- One of a pair that swings a roller up against a hinged leaf to fold a sushi roll.
- Datum: the 12 mm drive shaft's axis; distances forward and up, plate folded.
- The roller's 6 mm pin is at 57.6 forward, 64 up. Opening swings it 39° forward and down.
- Folded, a bar of the plate's carriage lies from 21 to 39 forward, 29 to 32 up, across the arm's plane. With the plate open, it slides to the rear over the shaft.
- A second 12 mm shaft runs parallel to the first, its axis 49.1 forward and 34.4 down.
- The shaft has a 3 mm hole across it, through which it drives the arm. Folded, the hole leans 19° to the rear of upright.
- The pair carries up to 140 N at the roller, pushing level when folded; an off-centre roll can put it all on one arm.
- Crumbs and washing water.
- 1,600 a year, two per machine.

A straight arm from shaft to pin would pass 29 to 32 mm up at about 26 to 29 mm forward, right through the bar. So the arm is cranked: it runs forward under the bar to a knee 66 forward and 22 up, then rises in front of it to the pin. Opened, its underside stops 1.7 mm short of the second shaft, so the knee can't sit much lower, nor the arm be much wider there.

It is cut from 8 mm 304. The thickness lets a 3 mm spring pin cross the hub with 2.5 mm of metal on either side. The hub is 22 mm across, so a 20 mm pin stays inside it.

Beyond the knee the arm is 13 mm wide. The worst case is 140 N on one arm, pushing level 42 mm above the knee: 5.9 N m on 8 x 13²/6 = 225 mm³, or 26 MPa.

Bore and pin hole are reamed to 12 and 6 mm after laser cutting, since both arms must hold the roller parallel. The profile is flat, so the same piece serves both sides.

CAD program (FreeCAD, mm):

```python
"""Front fold arm, drawn about the shaft's axis: x runs along the 3 mm cross hole, z along the shaft from one face.

With the plate folded, up lies 19 degrees from x toward y, and forward 109 degrees. Places such as FRONT_PIVOT are
the machine's own, counted to the rear and up.
"""

import FreeCAD as App
import Part
from FreeCAD import Vector
from math import acos, atan2, cos, degrees, dist, radians, sin

SHAFT_D = 12


def toward(at, length, angle):
    return at[0] + length * cos(radians(angle)), at[1] + length * sin(radians(angle))


def heading(a, b):
    return degrees(atan2(b[1] - a[1], b[0] - a[0]))


PLATE_Z = 146
LEAF_DEEP = 7
HINGE_B = (125, PLATE_Z)
SHOE = (90, 52, 1.5)
FOLD_ROLLER_D, FOLD_SWING, ARM_T = 14, 39, 8
FRONT_PIVOT = (167, 96)


def turned(point, about, angle):
    return toward(about, dist(about, point), heading(about, point) + angle)


ROLLER_REACH = LEAF_DEEP + SHOE[2] + FOLD_ROLLER_D / 2 + 0.05
FRONT_ROLLER = turned((HINGE_B[0] - ROLLER_REACH, PLATE_Z + 14), FRONT_PIVOT, FOLD_SWING)


def limb(hub, elbow, end):
    """A lever's outline round three knots (place, radius), bending clockwise at the elbow."""
    (a, ra), (b, rb), (c, rc) = hub, elbow, end
    way_in, spread_in = heading(a, b), degrees(acos((ra - rb) / dist(a, b)))
    way_out, spread_out = heading(b, c), degrees(acos((rb - rc) / dist(b, c)))
    left_in, right_in = way_in + spread_in, way_in - spread_in
    left_out, right_out = way_out + spread_out, way_out - spread_out

    def on(at, r, angle):
        return Vector(*toward(at, r, angle), 0)

    # the two inner sides meet in a sharp corner
    corner = on(b, rb / cos(radians(right_in - right_out) / 2), (right_in + right_out) / 2)
    edges = [
        Part.Arc(on(a, ra, left_in), on(a, ra, way_in + 180), on(a, ra, right_in)),
        Part.LineSegment(on(a, ra, right_in), corner),
        Part.LineSegment(corner, on(c, rc, right_out)),
        Part.Arc(on(c, rc, right_out), on(c, rc, way_out), on(c, rc, left_out)),
        Part.LineSegment(on(c, rc, left_out), on(b, rb, left_out)),
        Part.Arc(on(b, rb, left_out), on(b, rb, (left_out + left_in) / 2), on(b, rb, left_in)),
        Part.LineSegment(on(b, rb, left_in), on(a, ra, left_in)),
    ]
    return Part.Face(Part.Wire([e.toShape() for e in edges]))


ARM_ANGLE = 110


def about_shaft(point, pivot, angle):
    return toward((0, 0), dist(pivot, point), heading(pivot, point) - angle)


def lever(knots, eye):
    arm = limb(((0, 0), 11), *knots).extrude(Vector(0, 0, ARM_T))
    shaft_hole = Part.makeCylinder(SHAFT_D / 2, ARM_T + 2, Vector(0, 0, -1))
    eye_hole = Part.makeCylinder(eye / 2, ARM_T + 2, Vector(*knots[-1][0], -1))
    cross_hole = Part.makeCylinder(3 / 2, 25, Vector(-12.5, 0, ARM_T / 2), Vector(1, 0, 0))
    return arm.cut(shaft_hole).cut(eye_hole).cut(cross_hole)


path = [turned((101, 118), FRONT_PIVOT, FOLD_SWING), FRONT_ROLLER]

result = lever([(about_shaft(p, FRONT_PIVOT, ARM_ANGLE), 6.5) for p in path], 6)
Part.show(result)
```
